A short shaft with a bevel gear at its inner end and a spur gear at its outer end runs in the aluminium housing of a robot's hand. Shaft and bearings are assembled on the bench and go in from outside as one unit; this part holds them. Zero is the bevel's apex, distances run outward in mm.

- Housing: 40 bore from 4 to an outer face at 70, with three M4 threads on a 49 circle.
- Bearings: 12 × 28 × 8, at 30 to 38 and at 68 to 76. The inner rings are held 30 apart; the outer rings need 0.1 of end play.
- The spur gear, 45 across its tips, turns from 80 outward. No screw head may touch it.
- Gear forces reach about 700 N at 3,470 rpm, in grease.
- 300 a year.

The bearings need firm, true seats that come out with the shaft, so the unit gets a steel sleeve, turned from C45 bar. Only the bearings' seats are ground.

Outside, it slides into the 40 mm bore with 0.03 mm of play over a length of 40 mm. A 58 mm flange, 4 mm thick, lies on the housing's face and takes three M4 screws. Their heads end at 78 mm, 2 mm short of the gear.

The outer bearing stands 6 mm beyond the face, so the sleeve carries on as a nose to 76 mm. I turn the nose down to 38 mm: that leaves 5 mm of wall round the bearing and 2 mm beside the screw heads.

The inner seat is 28.01 mm, so that ring slides; the outer is 27.99 mm and grips. The land between them is 29.9 mm long, 0.1 mm less than the inner rings' spacing, so the balls never carry preload.

The part in FreeCAD (millimetres):

```python
"""Bearing sleeve."""

import math
import FreeCAD as App
import Part
from FreeCAD import Vector

LEAD = 0.5  # lead-in chamfer of seats and shafts
PLAY = 0.03  # off the diameter of a spigot or a sliding shaft
TIGHT = 0.01  # on the diameter: one ring of a bearing is pressed by so much, and the other slides with as much play


def polar(radius, angle):
    return radius * math.cos(math.radians(angle)), radius * math.sin(math.radians(angle))


def ring(circle, count, first=0):
    return [polar(circle / 2, first + 360 * k / count) for k in range(count)]


def steps(z, *lands, inside=False):
    """A turned contour (diameter, z) from z on through lands (diameter, end), with its outer corners chamfered."""
    side, points = -1 if inside else 1, []
    for k, (d, end) in enumerate(lands):
        before, after = (not 0 <= n < len(lands) or side * (d - lands[n][0]) > 3 * LEAD for n in (k - 1, k + 1))
        points += [(d - 2 * side * LEAD, z), (d, z + LEAD)] if before else [(d, z)]
        points += [(d, end - LEAD), (d - 2 * side * LEAD, end)] if after else [(d, end)]
        z = end
    return points


def bores(z, *lands):
    return steps(z, *lands, inside=True)


CHEEK_Y = 70
CROSS_BEARINGS = (30, 68)
END_PLAY = 0.1
CROSS_BORES = bores(CROSS_BEARINGS[0], (28 + TIGHT, CROSS_BEARINGS[0] + 8 + END_PLAY), (24, CROSS_BEARINGS[1]), (28 - TIGHT, CROSS_BEARINGS[1] + 8))
CROSS_SPIGOT_D = 40 - PLAY  # of the sleeve, in the housing's bore
SCREW_GRIP = 4
SCREW_CLEAR = 4.5
SCREW_POINTS = ring(49, 3, 60)
SLEEVE = steps(CROSS_BEARINGS[0], (CROSS_SPIGOT_D, CHEEK_Y), (58, CHEEK_Y + SCREW_GRIP), (38, CROSS_BEARINGS[1] + 8))


def revolved(points):
    """A body about z through points (diameter, z)."""
    corners = [Vector(d / 2, 0, z) for d, z in points]
    contour = Part.makePolygon(corners + corners[:1])
    return Part.Face(contour).revolve(Vector(0, 0, 0), Vector(0, 0, 1), 360)


def drill(points):
    """Clearance holes."""
    return [Part.makeCylinder(SCREW_CLEAR / 2, SCREW_GRIP + 0.02, Vector(x, y, CHEEK_Y - 0.01)) for x, y in points]


sleeve = revolved(SLEEVE + CROSS_BORES[::-1])
sleeve = sleeve.cut(drill(SCREW_POINTS))

result = sleeve
Part.show(result)
```
